- A field robot drags a hoe that swings on a cross shaft. Two of these parts hold the shaft below and behind the frame.
- Datum: the shaft's axis. The part's centre line rises from it and leans 30° forward from upright.
- The first 45 mm from the shaft belong to a separate bearing foot, which has to be held in the part's lower end. It is fitted last, so that the shaft lines up both feet.
- Two flat cheeks of the frame, 40 mm apart, grip the part from 224 mm upward along its centre line.
- A floor plate lies 332 mm above the shaft; stay below it.
- Worst load, when a stone under one side of the hoe stops the robot: 2,830 N rearward and 490 N upward at the shaft, on the nearer part.
- Soil, water, vibration.
- Ten a year.

Across the strut, the load comes to 2,830 × cos 30° + 490 × sin 30° = 2,700 N. At the cheeks' edge, 224 mm from the shaft, it bends the strut with 605 N m.

A 40 × 60 × 3 mm tube in 6063-T6, with its long side in the direction of pull, has 9,100 mm³ of section modulus. That gives 66 MPa. Its 40 mm width fits between the cheeks, and its open end takes the foot.

Clamping alone could slip, so two 8 mm spring pins, 105 mm apart, carry the moment and two M8 bolts between them clamp. Each pin sees up to about 9 kN, which is a lot for 3 mm walls; a solid plug inside the tube shares it. The pin holes are drilled together with cheeks and plug.

Two 6.6 mm cross holes, at 62 and 92 mm, hold the foot. The top is sawn level, 328 mm above the shaft, and leaves 4 mm under the floor.

The part in build123d (millimetres):

```python
"""Strut. Along z from the hoe's shaft; its top is cut level."""

from math import cos, radians, sin
from build123d import *

BEAM = 40
HOE_SHAFT = (925, 378)
STRUT_ANGLE, STRUT_H, STRUT_WALL, STRUT_START, STRUT_TOP_Z, STRUT_BOLTS, STRUT_PINS, FOOT_BOLTS = 30, 60, 3, 45, 706, (265, 320), (240, 345), (62, 92)
SPRING_PIN = (8, 50)
CLEAR = {3: 3.4, 4: 4.5, 5: 5.5, 6: 6.6, 8: 9}


def on(point, normal, along=None):
    """A place at the point, with z along the normal and x along the other direction."""
    return Plane(point, x_dir=along, z_dir=normal).location


def across(y, z, x=0):
    return on((x, y, z), (1, 0, 0), (0, 1, 0))


def through(place, d, length=200):
    return place * Solid.make_cylinder(d / 2, length, Plane.XY.offset(-length / 2))


STRUT_L = (STRUT_TOP_Z - HOE_SHAFT[1]) / cos(radians(STRUT_ANGLE))
STRUT_HOLES = [(s, CLEAR[8]) for s in STRUT_BOLTS] + [(s, SPRING_PIN[0]) for s in STRUT_PINS]

with BuildPart() as strut:
    with BuildSketch(Plane.XY.offset(STRUT_START)):
        Rectangle(BEAM, STRUT_H)
        Rectangle(BEAM - 2 * STRUT_WALL, STRUT_H - 2 * STRUT_WALL, mode=Mode.SUBTRACT)
    extrude(amount=STRUT_L)
    split(bisect_by=Plane((0, 0, STRUT_L), z_dir=(0, sin(radians(STRUT_ANGLE)), cos(radians(STRUT_ANGLE)))), keep=Keep.BOTTOM)
    add([through(across(0, s), d) for s, d in STRUT_HOLES] + [through(across(0, s), CLEAR[6]) for s in FOOT_BOLTS], mode=Mode.SUBTRACT)

result = strut.part
```
